This hub carries the output of a robot's shoulder joint, 1,000 N m rated and 1,400 N m at peak, from a strain wave gear into the next housing; 200 are needed a year. Along the axis from the joint housing's open end (inward positive, mm), the next housing's face lies at -2, with a socket of 144 bore and 19 depth, twelve radial M6 screws and two 8 mm dowels at -11, the dowels at 90° and 210°; a lip seal runs on 150 diameter between 1 and 8.5, and a 120 x 150 x 16 crossed roller bearing with a split outer ring sits from 19 to 35, its inner ring held by a clamp ring with sixteen M5 threads on a 100 circle. The gear's cup stands at 39, with a 40 bore, an 80 boss and eight M14 screws on a 60 circle, and an 18 mm cable tube turns with the hub on its axis.

Everything here is round about one axis, so the hub is turned, 63 mm long, then drilled, tapped and reamed.

The dowels decide the alloy. If they alone carry 1,400 N m at 72 mm radius, each sees 9.7 kN. Over 12.3 mm of depth the pressure peaks at the face, at 4 x 9,700 / (8 x 12.3) = 395 MPa. That is above the yield of 6061 and below that of 7075-T6.

- The spigot is 143.95 mm, for a close fit in the socket. Its 17 mm wall takes the M6 threads, and the dowel holes end blind in it.
- The bearing seat is 15.8 mm deep for a 16 mm ring, so the clamp ring presses the bearing and not the hub.
- The M14 threads are 27 mm deep and blind, so the gear's grease can't pass them. The sixteen 5.5 mm holes for the clamp ring's screws do run through, into the spigot's hollow, so these screws go in with sealant under their heads.
- A 4 mm pilot centres the cup.
- The cable tube is bonded into a seat 20 mm long, above a 15 mm bore.

The part in CadQuery (millimetres):

```python
"""Large output flange."""

import cadquery as cq

JOINT_GAP = 2
PLAY = 0.05
CABLE_TUBE = 18
CABLE_BORE = 15
RACE_SCREWS = 16
FLEX_SCREWS = 8
ABUTMENT = 4
NIP = 0.2  # a clamped bearing ring, up to 0.1 under its width, stands so far out of its seat: the screws press the ring, not the housings
REAMER_UNDER = 0.02

socket, spigot, hollow, track = 144, 18, 110, 150
bolt, count, dowel, dowel_turn, dowel_depth, web = 6, 12, 8, 0, 12.5, 10
race, race_screw = (120, 150, 16), 5
inner = 100
cup_boss, flex_circle, flex_plate, flex_screw = (40, 80, 8), 60, (83, 8), (14, 40)

z_carrier = web + race_screw - 1
z_race = z_carrier + 5
z_clamp = z_race + race[2]
z_boss = z_clamp + 4
z_tube = z_boss - 16

PITCH = {6: 1, 14: 2}
CLEAR = {5: 5.5}
BEARING_PRESS = 0.01


def chamfered(profile):
    """The points (r, z) of a turned profile; a third number breaks that corner by so much."""
    points = []
    for k, (r, z, *edge) in enumerate(profile):
        here = cq.Vector(r, z)
        for other in (profile[k - 1], profile[(k + 1) % len(profile)]) if edge else ():
            point = here + (cq.Vector(*other[:2]) - here).normalized() * edge[0]
            points.append((point.x, point.y))
        points += [(r, z)] * (not edge)
    return points


def output_profile():
    """Spigot for the next housing, track for the seal, seat for the cable tube; between them the seats for output bearing and flexspline."""
    spigot_r, end, seat = (socket - PLAY) / 2, -JOINT_GAP - spigot, CABLE_TUBE / 2 + 0.025
    race_r, boss, pilot, top = (race[0] + BEARING_PRESS) / 2, cup_boss[1] / 2 + 1, (cup_boss[0] - PLAY) / 2, z_boss + 4
    return [
        (hollow / 2, end), (spigot_r, end, 1), (spigot_r, -JOINT_GAP),
        (track / 2, -JOINT_GAP, 1), (track / 2, web, 1),
        (race_r + ABUTMENT, web), (race_r + ABUTMENT, z_race),
        (race_r, z_race), (race_r, z_clamp - NIP, 0.5),
        (boss, z_clamp - NIP), (boss, z_boss, 0.5),
        (pilot, z_boss), (pilot, top, 0.5),
        (seat, top, 0.5), (seat, z_tube),
        (CABLE_BORE / 2, z_tube), (CABLE_BORE / 2, -2, 1.2), (hollow / 2, -2),
    ]


def flex_hole():
    """A blind tapped hole for a flexspline screw, on the x axis."""
    size, length = flex_screw
    pitch = PITCH[size]
    thread = length - cup_boss[2] - flex_plate[1] + 1.5 * pitch
    depth = thread + 3 * pitch
    r, core = size / 2, (size - pitch) / 2
    return (
        cq.Workplane("XZ", origin=(flex_circle / 2, 0, z_boss))
        .polyline([(0, 0.5), (r, 0.5), (r, -thread), (core, -thread), (core, -depth), (0, -depth - 0.6 * core)])
        .close()
        .revolve(360, (0, 0, 0), (0, 1, 0))
    )


def dowel_hole(z):
    """A radial dowel hole on the x axis. The dowel holes are reamed through both pieces once these are screwed together,
    and end blind in the spigot, so that no chip falls in"""
    r = (dowel - REAMER_UNDER) / 2
    wall, bottom = socket / 2, socket / 2 - dowel_depth - 1
    return (
        cq.Workplane("XZ", origin=(0, 0, z))
        .polyline([(wall + 0.5, 0), (wall + 0.5, r), (bottom, r), (bottom - 0.6 * r, 0)])
        .close()
        .revolve(360, (0, 0, 0), (1, 0, 0))
    )


flange = (
    cq.Workplane("XZ")
    .polyline(chamfered(output_profile()))
    .close()
    .revolve(360, (0, 0, 0), (0, 1, 0))
)

flange = flange.cut(
    cq.Workplane("XY", origin=(0, 0, z_clamp - NIP))
    .polarArray(inner / 2, 0, 360, RACE_SCREWS)
    .circle(CLEAR[race_screw] / 2)
    .extrude(-(z_clamp + 2.5))
)

flex_tool = flex_hole()
for k in range(FLEX_SCREWS):
    flange = flange.cut(flex_tool.rotate((0, 0, 0), (0, 0, 1), k * 360 / FLEX_SCREWS))

z_side = -JOINT_GAP - spigot / 2
side_tool = (
    cq.Workplane("YZ", origin=(hollow / 2 - 1, 0, z_side))
    .circle(bolt / 2)
    .extrude((socket - hollow) / 2 + 1.5)
)
for k in range(count):
    flange = flange.cut(side_tool.rotate((0, 0, 0), (0, 0, 1), (k + 0.5) * 360 / count))

# Two radial dowels between the screws, not opposite each other
dowel_tool = dowel_hole(z_side)
for k in (count // 4, 5 * count // 8):
    flange = flange.cut(dowel_tool.rotate((0, 0, 0), (0, 0, 1), k * 360 / count + dowel_turn))

result = flange
```
